In a wing's stroke hinge, a film 0.075 mm thick bends between a fixed side and a swinging side. This part stiffens the film, on both faces and on both sides of the hinge.

Distances are from the hinge axis.
- Adhesive, 0.05 mm thick and 1.7 mm wide, joins part and film from 0.5 to 1.2 mm. Nearer the axis the film must stay free to bend.
- The part should cover most of that free film without blocking a swing of 37° each way.
- On the outer face, a post is glued from 0.5 to 1.2 mm, a wing bracket from 0.4 to 1.2 mm, a spacer from 0.3 to 1.2 mm, or nothing.
- Nothing may project beyond 1.2 mm.
- Loads: 1.0 N along the film and a wing moment of 0.44 N mm, at 330 Hz.
- 320 a year.

A plain rectangle of 0.09 mm phenolic laminate is stiff enough. Even if the whole wing moment passed as a couple through two opposite plates, 0.265 mm apart, each would carry 1.7 N, or 11 MPa.

The plate is 1.7 mm wide and 1.05 mm long. It is bonded over the outer 0.7 mm and reaches 0.35 mm over the free film as a lip, so only a 0.3 mm gap shows between facing plates. At 37° their near corners still clear by about 0.17 mm. Under the lip the film bows by 0.35² / (2 × 1.55) = 0.04 mm, just inside the 0.05 mm left by the adhesive. A longer lip would soon touch it.

So small a piece can't be placed singly. It is laser-cut as a rung of a sheet, pressed with its neighbours on pins, and freed last.

The model, in build123d:

```python
"""Anchor plate. x = 0 is the lip's edge, 0.15 mm from the hinge axis, and x runs away from the axis; z = 0 is the face toward the film."""

import math
from dataclasses import dataclass
from build123d import *

WING_REST = 12  # from radial, with the voltage off; the drive's mean push centres the stroke on radial
LINK_WIDTH = 1.7
SHORT_PLATE = 0.3
ROCKER_END = 1.2  # from the stroke axis
PIVOT_GAP, HAIRLINE = 0.3, 0.25  # between the stroke linkage's plates: at the cage, and at each end of the coupler


@dataclass(frozen=True)
class Linkage:
    """A slider-crank. Its frame: the origin on the rocker's fixed flexure, x outward, y toward the moving strand, z along the flexures."""

    film: float
    plate: float
    crank: float  # from film to film
    pivot: float  # the film's free length at the cage
    knee: float  # at the crank
    wrist: float  # at the connector
    anchored: tuple  # bonded lengths of the plates: the lap on the cage, and the rocker's on the anchor film's -y and +y face
    driven: tuple  # the lap on the connector, and the rocker's on the drive film
    adhesive: float = 0  # if it is a sheet of its own, set back from the plates' edges
    lips: tuple = (0, 0)  # how far the plates then reach out over the free anchor film and drive film; the coupler's have none
    stagger: float = 0  # how far the crank's flexure stands ahead of the fixed one
    lean: float = 0  # of each flank, if the rocker is a V
    pose: float = 0  # the rocker's angle as drawn

    @property
    def half_stack(self):
        return self.plate + self.adhesive + self.film / 2

    @property
    def coupler(self):
        return SHORT_PLATE + (self.knee + self.wrist) / 2

    def crank_pin(self, turn=0):
        return Vector(self.stagger, self.crank).rotate(Axis.Z, self.pose + turn)

    def tilt(self, turn=0):
        return math.degrees(math.asin((self.crank - self.crank_pin(turn).Y) / self.coupler))

    def wrist_pin(self, turn=0):
        return self.crank_pin(turn) - polar(self.coupler, -self.tilt(turn))

    def push(self, angle):
        """How far the actuator moves from the pose to set the rocker at this angle."""
        return self.wrist_pin(angle - self.pose).X - self.wrist_pin().X

    def turn(self, push):
        """How far the rocker turns from its pose when the actuator moves by push."""
        x = self.wrist_pin().X + push
        arm, reach = math.hypot(self.stagger, self.crank), math.hypot(x, self.crank)
        spread = math.acos((arm**2 + reach**2 - self.coupler**2) / (2 * arm * reach))
        return math.degrees(math.atan2(self.crank, x) - spread - math.atan2(self.crank, self.stagger)) - self.pose


def polar(length, angle):
    return Vector(length * math.cos(math.radians(angle)), length * math.sin(math.radians(angle)))


PIVOT, KNEE, STAGGER = 1.0, 0.6, 0.35
ANCHOR_BOND, CRANK_BOND = ROCKER_END - PIVOT / 2, ROCKER_END - STAGGER - KNEE / 2
STROKE = Linkage(
    film=0.075, plate=0.09, adhesive=0.05, crank=0.5, pivot=PIVOT, knee=KNEE, wrist=KNEE, stagger=STAGGER, pose=WING_REST,
    anchored=(ANCHOR_BOND,) * 3, driven=(CRANK_BOND,) * 3, lips=((PIVOT - PIVOT_GAP) / 2, KNEE - HAIRLINE),
)
ANCHOR_PLATE = ANCHOR_BOND + STROKE.lips[0]
length = ANCHOR_PLATE
thickness = STROKE.plate

with BuildPart() as plate:
    with BuildSketch():
        Rectangle(length, LINK_WIDTH, align=(Align.MIN, Align.CENTER))
    extrude(amount=thickness)

result = plate.part
```
